- Outer half of the cover on a robot's left forearm; 100 a year.
- Datum: elbow centre; elbow axis along x, +x outward, −y forward, z up.
- Inner half: meets at x = 0. Threaded sockets at (y, z) = (±33, −100) and (37, −32).
- Forearm bracket: flat face at x = 34, M3 threads at y = ±6, z = −57.
- Twist drive inside: 52 mm across, from z = −60 to −116.
- Wrist sleeve below: round, 83 mm across, top at z = −113.2. It turns ±90°.
- Upper arm's cover: 60 mm wide at the elbow, flaring above it, and never closer than 54 mm to the elbow centre at the flare. The forearm folds forward round it by 0 to 115°.
- The elbow drive's plug and lead reach x = 35.

The upper arm's cover has to pass through this forearm as it folds. So the shell is open between the cheeks: to x = 32 in front, from z = −80 upward, and behind only from z = −14. That leaves 2 mm beside the 60 mm cover.

What remains at the elbow is a cheek, rounded to 49 mm about the elbow centre. It turns 5 mm inside the flare above, and its wall clears the drive's plug and lead.

Below the elbow the shell is half a tube that narrows to 83 mm, to meet the turning sleeve.

Two screws fix it to the bracket. Three more draw the inner half onto spigots. The uppermost stands at the back, since the front is open there. All are driven from outside.

PA12 is powder printed with a 2 mm wall, then sanded and painted.

The part in CadQuery (millimetres):

```python
"""Left forearm outer shell."""

import math
import cadquery as cq

CLEARANCE = {2: 2.4, 2.5: 2.9, 3: 3.4, 4: 4.5, 6: 6.6}
PLATE = 6
TWIST_Z = -60
FOREARM_SEAT = 34
WALL, SEAM, POST, POST_FLOOR, WELL, POST_PILOT = 2, 0.4, 9, 3, 6.2, 1.5
FOREARM_ROWS = [(-112.8, 41.5, 41.5, 41.5, 2), (-80, 42.5, 42, 42, 2), (-48, 44.5, 43, 44, 2), (-22, 47.5, 46, 47.5, 2), (0, 49, 49, 49, 2), (20, 44.7, 44.7, 44.7, 2), (33, 36.2, 36.2, 36.2, 2), (42, 25.2, 25.2, 25.2, 2)]
FOREARM_SLOT = 32
FOREARM_FIXINGS, FOREARM_TIES = [(y, TWIST_Z + PLATE / 2) for y in (-6, 6)], [(-33, -100), (33, -100), (37, -32)]


def polar(radius, angle):
    return radius * math.cos(math.radians(angle)), radius * math.sin(math.radians(angle))


RIM = [360 * k / 32 for k in range(32)]


def rim(half, ahead, behind, fullness):
    """Points round a superellipse."""
    points = []
    for c, s in (polar(1, a) for a in RIM):
        scale = (abs(c) ** fullness + abs(s) ** fullness) ** (-1 / fullness)
        points.append((half * c * scale, (behind if s > 0 else ahead) * s * scale))
    return points


def closed_curve(points):
    edge = cq.Edge.makeSpline(points, periodic=True, parameters=list(range(len(points) + 1)))
    return cq.Wire.assembleEdges([edge])


def even(rows, count):
    """Rows at even steps, on curves that pass through the given ones and never overshoot them."""
    steps = [math.hypot(b[0] - a[0], max(abs(v - u) for u, v in zip(a[1:-1], b[1:-1]))) for a, b in zip(rows, rows[1:])]
    rates = [[(v - u) / h for u, v in zip(a, b)] for a, b, h in zip(rows, rows[1:], steps)]
    slopes = [rates[0], *([2 * p * q / (p + q) if p * q > 0 else 0 for p, q in zip(a, b)] for a, b in zip(rates, rates[1:])), rates[-1]]
    out = []
    for i in range(count):
        s, k = i * sum(steps) / (count - 1), 0
        while k < len(steps) - 1 and s > steps[k]:
            s, k = s - steps[k], k + 1
        t, h = s / steps[k], steps[k]
        out.append([(1 + 2 * t) * (1 - t) ** 2 * a + t * (1 - t) ** 2 * h * p + t * t * (3 - 2 * t) * b + t * t * (t - 1) * h * q
                    for a, b, p, q in zip(rows[k], rows[k + 1], slopes[k], slopes[k + 1])])
    return out


def rings(rows, count):
    return [[cq.Vector(u, v, row[0]) for u, v in rim(*row[1:])] for row in even(rows, count)]


def skin(grid):
    """The outer body through rings of points, and the room inside its wall."""
    inner = []
    for i, ring in enumerate(grid):
        before, after = grid[max(i - 1, 0)], grid[min(i + 1, len(grid) - 1)]
        normals = [(ring[(k + 1) % len(ring)] - ring[k - 1]).cross(after[k] - before[k]).normalized() for k in range(len(ring))]
        inner.append([p - n * WALL for p, n in zip(ring, normals)])
    for end in (0, -1):
        inner[end] = [cq.Vector(p.x, p.y, grid[end][0].z) for p in inner[end]]
    return tuple(cq.Workplane(obj=cq.Solid.makeLoft([closed_curve(ring) for ring in g])) for g in (grid, inner))


def rods(places, x, diameter, length):
    """Round bars along x, from x on, at places in y and z."""
    return cq.Workplane("YZ", origin=(x, 0, 0)).pushPoints(places).circle(diameter / 2).extrude(length)


def hollow(outer, room):
    """A shell that is open where body and room end in one plane."""
    walls = [f for body in (outer, room) for f in body.faces("not(<Z or >Z)").vals()]
    mouths = [
        cq.Face.makeFromWires(outer.faces(end).val().outerWire(), [room.faces(end).val().outerWire()])
        for end in ("<Z", ">Z")
    ]
    return cq.Workplane(obj=cq.Solid.makeSolid(cq.Shell.makeShell(walls + mouths)))


def screw_wells(part, places, x):
    """A sunk seat for a screw whose post stands on a frame."""
    return (
        part
        .cut(rods(places, x - 3, CLEARANCE[3], POST_FLOOR + 4))
        .cut(rods(places, x + POST_FLOOR, WELL, 150 - POST_FLOOR))
    )


TIE_SEAT = -SEAM / 2 - POST_PILOT  # where the two posts of a tie meet


def tie_spigots(part):
    spigots = rods(FOREARM_TIES, TIE_SEAT, 6, SEAM - TIE_SEAT).faces("<X").edges().chamfer(0.3)
    return screw_wells(part.union(spigots), FOREARM_TIES, TIE_SEAT + 1)


def forearm_shell():
    outer, room = skin([ring[8:] + ring[:8] for ring in rings(FOREARM_ROWS, 18)])
    room = room.cut(rods(FOREARM_TIES, -150, POST, 300)).cut(rods(FOREARM_FIXINGS, FOREARM_SEAT, POST, 300))
    slot = cq.Workplane("XZ").rect(2 * FOREARM_SLOT, 160).extrude(60).edges("|Y").fillet(24)
    elbow = (
        cq.Workplane("XZ", origin=(0, 60, 0))
        .center(0, 33)
        .rect(2 * FOREARM_SLOT, 94)
        .extrude(61)
        .edges("|Y")
        .fillet(10)
    )
    return hollow(outer, room).cut(slot).cut(elbow)


def make_left_forearm_outer_shell():
    other_half = cq.Workplane("YZ", origin=(SEAM / 2, 0, 0)).rect(300, 300).extrude(-100)
    part = tie_spigots(forearm_shell().cut(other_half))
    return screw_wells(part, FOREARM_FIXINGS, FOREARM_SEAT)


result = make_left_forearm_outer_shell()
```
